The user's knees stand between two upright plastic wings on a transfer aid. Each wing needs soft padding on its inner face, so that a knee leaning sideways doesn't press on hard plastic.

Datum: floor, and the rear edge of the aid's uprights, with y rearward. The wing's inner face is flat from y = -13 to 106 and from height 345 up. Below 345 it curves inward. Its upper limit is about 510 at the front and falls toward a well-rounded rear corner at about 470. At the top and rear, the wing's edge then rolls away. At the front, the face bends inward into the knee panel, and a blend into the shell above takes the flat's upper front corner, down to about 495 at y = -13.

The bare wings are about 259 apart at their narrowest, and we want to keep at least 245 for the knees. The surface is wiped with disinfectant many times a day. Order quantity: 600 a year, left and right together.

With 259 between the wings and 245 to keep, each pad may be 7 thick at most. I use 4 mm, which leaves about 251. The material is closed-cell foam sheet with a skin, so wiping doesn't soak it.

The pad stays on the flat part of the wing, because an edge glued over a curve would peel. It runs from y = -8 to 102, 4 to 5 inside the flat's ends, and starts at height 345, where the curve begins. Its top reaches 502 at y = 24 and slopes down to 444 at the rear, following the wing. Toward the front it falls to 484, clear of the blend there. The two rear corners, where clothing brushes past, have a radius of 20; the others have 5.

A steel-rule die cuts it in one stroke, and the tool is cheap enough for 600 a year. The outline has no thickness detail, so the same piece turned over fits the other wing, provided the sheet is skinned on both faces. It is glued on.

CAD program (build123d, mm):

```python
"""Wing pad, drawn lying flat: x is the aid's y (rearward), y is the height above the floor, and z is the pad's thickness."""

from build123d import *

WING_LOW = 345
WING_PAD_T, WING_PAD = 4, [(-8, WING_LOW, 5), (102, WING_LOW, 20), (102, 444, 20), (24, 502, 5), (-8, 484, 5)]  # the aid's y, height and corner radius


def outline(corners):
    """A face through corners (u, v) or (u, v, radius)."""
    with BuildSketch(mode=Mode.PRIVATE) as sketch:
        Polygon(*[corner[:2] for corner in corners], align=None)
        for u, v, *radius in corners:
            if radius:
                fillet(sketch.vertices().sort_by_distance((u, v, 0))[0], radius[0])
    face = sketch.sketch.face()
    return face if face.normal_at().Z > 0 else -face


with BuildPart() as pad:
    with BuildSketch():
        add(outline(WING_PAD))
    extrude(amount=WING_PAD_T)

result = pad.part
```
